- What it does: encloses the servo motor that sticks out of a robot's elbow, and keeps dust and oil mist off its plugs.
- Datum: the end face of the elbow's barrel, a ring of 120 inside and 144 outside. Angles count from the arm's rear.
- Threads in that face: six M4 on a 132 mm circle, the first at 30°.
- The motor is 80 mm square and its encoder ends 93 mm from the datum.
- Two plugs stand on its rear side, at 0°. They reach 54 mm from the axis, and the farther one ends 67 mm from the datum. Their leads need room to bend.
- A foam gasket between is 1 mm thick when squeezed.
- The screws are driven from the free end, with a straight driver.
- 800 a year.

A deep, closed cup at 800 a year suits injection moulding in PC-ABS. The rim is 143 across, just inside the barrel's 144, and the wall is 2.5.

From the rim the cup tapers, gently at first, and ends in a rounded, slightly domed top. The taper lets it leave the mould. At the farther plug the inside radius is still about 63, which leaves some 9 mm for the lead. The cup is 122 long, so about 27 mm stay free behind the encoder.

The screws sit inside the rim's diameter, so each has an open groove that runs up the outside and fades out near the top. A long driver reaches its seat straight from the end, and the mould opens without slides. The plugs lie midway between two grooves, where the cup is widest inside. The 2.5 mm seats have 5.92 mm holes for pressed-in metal sleeves, so the screws don't load the plastic.

CAD program (CadQuery, mm):

```python
"""Motor cover. Heights count from its rim, which the gasket holds 1 mm off the barrel's end face; x points to the arm's rear."""

import math
import cadquery as cq

GASKET = 1
BARREL_R = 72
SCREW_PCD, SCREW_COUNT, SCREW_START = 132, 6, 30
COVER_WALL, SCALLOP = 2.5, 4.8
SCALLOP_ROOT, SCALLOP_FLOOR = 1.5, 1  # radii of a screw's well: where it meets the shell inside, and round its seat
LIMITER = (4.4, 6, COVER_WALL + GASKET)
LIMITER_GRIP = 0.08
MOTOR_COVER_LENGTH = 122


def shape(wall):
    r, end = BARREL_R - 0.5 - wall, MOTOR_COVER_LENGTH - wall
    low = -1 if wall else 0
    half = (
        cq.Sketch()
        .polygon([(0, low), (r, low), (r - 2, 40), (r - 13, end - 3), (0, end), (0, low)])
        .vertices(cq.selectors.NearestToPointSelector((r - 2, 40, 0)))
        .fillet(200)
        .reset()
        .vertices(cq.selectors.NearestToPointSelector((r - 13, end - 3, 0)))
        .fillet(20 - wall)
        .reset()
    )
    return cq.Workplane("XZ").placeSketch(half).revolve(360, (0, 0, 0), (0, 1, 0))


def scallops(grow, low, height):
    """Open wells down to the screws' seats; grown by the wall, the steel that they keep out of the room."""
    reach = 16
    r0, r1 = SCALLOP + grow, SCALLOP + 2 + grow
    c = (r0 - r1) / reach
    s = math.sqrt(1 - c**2)
    well = (
        cq.Workplane("XY", origin=(SCREW_PCD / 2, 0, low))
        .moveTo(r0 * c, r0 * s)
        .threePointArc((-r0, 0), (r0 * c, -r0 * s))
        .lineTo(reach + r1 * c, -r1 * s)
        .threePointArc((reach + r1, 0), (reach + r1 * c, r1 * s))
        .close()
        .extrude(height, taper=-1)
    )
    wells = [
        well.rotate((0, 0, 0), (0, 0, 1), SCREW_START + 360 * k / SCREW_COUNT).val()
        for k in range(SCREW_COUNT)
    ]
    return cq.Workplane(obj=cq.Compound.makeCompound(wells))


# a casting is its outside less its cores; the cores run on into their prints
wells = scallops(0, COVER_WALL, MOTOR_COVER_LENGTH).faces("<Z").edges().fillet(SCALLOP_FLOOR)
outside = shape(0).cut(wells)

inner = shape(COVER_WALL)
keepouts = scallops(COVER_WALL, -2, MOTOR_COVER_LENGTH + 4)
inner_skin = inner.val().Shells()[0]


def is_root(edge):
    """Whether an edge runs where a well's wall meets the shell, above the rim."""
    if edge.BoundingBox().zmax <= 0:
        return False
    middle = cq.Vertex.makeVertex(*edge.positionAt(0.5).toTuple())
    return middle.distance(inner_skin) < 1e-3 and middle.distance(keepouts.val()) < 1e-3


room = inner.cut(keepouts).edges().filter(is_root).fillet(SCALLOP_ROOT)

pins = (
    cq.Workplane("XY", origin=(0, 0, -1))
    .polarArray(SCREW_PCD / 2, SCREW_START, 360, SCREW_COUNT)
    .circle((LIMITER[1] - LIMITER_GRIP) / 2)
    .extrude(COVER_WALL + 0.5 + 1)
)

result = outside.cut(room).cut(pins)
```
